- Closes the upright field of a folded aluminium roof frame against rain, from the inside.
- Opening: 792 mm wide and 303 mm high, crossed by two diagonal ribs 30 mm wide.
- Flat land round the opening: 40 mm at the sides, where flanges of the frame stand up 872 mm apart, with a 2 mm radius at their root.
- Above: the frame creases 38 mm from the opening. Below: the next lining starts 47 mm from it.
- Pressure: about 100 Pa of wind, either way.
- 30 a year. The roof swings, so keep it light.

Frame and ribs carry the load here, so this piece need only be tight and flat. A 1 mm sheet of 5052 is enough: 100 Pa on the whole opening is 0.792 × 0.303 × 100 = 24 N.

It is a plain rectangle, 864 × 373 mm, laser cut and powder coated white. It stops 4 mm short of each flange, clear of the bend radius, 3 mm short of the crease and 12 mm short of the lining below. It overlaps the opening by 36 mm at the sides and 35 mm above and below, which leaves room for a bed of sealant.

Eight 4.9 mm rivet holes lie in two rows, 20 mm from the long edges, so the rivets stand near the middle of the frame's border. There are none in the ribs, where each would be one more place to leak.

CAD program (CadQuery, mm):

```python
"""Far eave skin."""

import math
import cadquery as cq

RIVET_HOLE = 4.9
SHELL_X = 1320  # outer face of the ends
TRUSS_T = 3
SKIN_T = 1
INNER_T = 2
KNEE = (-210, 420)
CROWN, EAVE = (585, 1078), (-210, 804)
INSIDE_X = SHELL_X - TRUSS_T - SKIN_T - INNER_T
BAY_L = 2 * INSIDE_X / 3
BAY_INSET = TRUSS_T + 0.3
SKIN_COLUMNS, SKIN_ROW, SEAM = (-390, -130, 130, 390), 20, 6

# the bay's outer face lies BAY_INSET inside the roof slope and the upright eave
slope = math.atan2(CROWN[1] - EAVE[1], CROWN[0] - EAVE[0])
eave_y = EAVE[1] - BAY_INSET * (1 - math.sin(slope)) / math.cos(slope)
knee = eave_y - KNEE[1]
start, end = 3, knee - SEAM
length = end - start

rivets = [(x, y) for y in (SKIN_ROW, length - SKIN_ROW) for x in SKIN_COLUMNS]

skin = (
    cq.Workplane("XY")
    .box(BAY_L - 2 * SEAM, length, SKIN_T, centered=(True, False, False))
    .faces(">Z")
    .workplane(origin=(0, 0, 0))
    .pushPoints(rivets)
    .hole(RIVET_HOLE)
)

result = skin
```
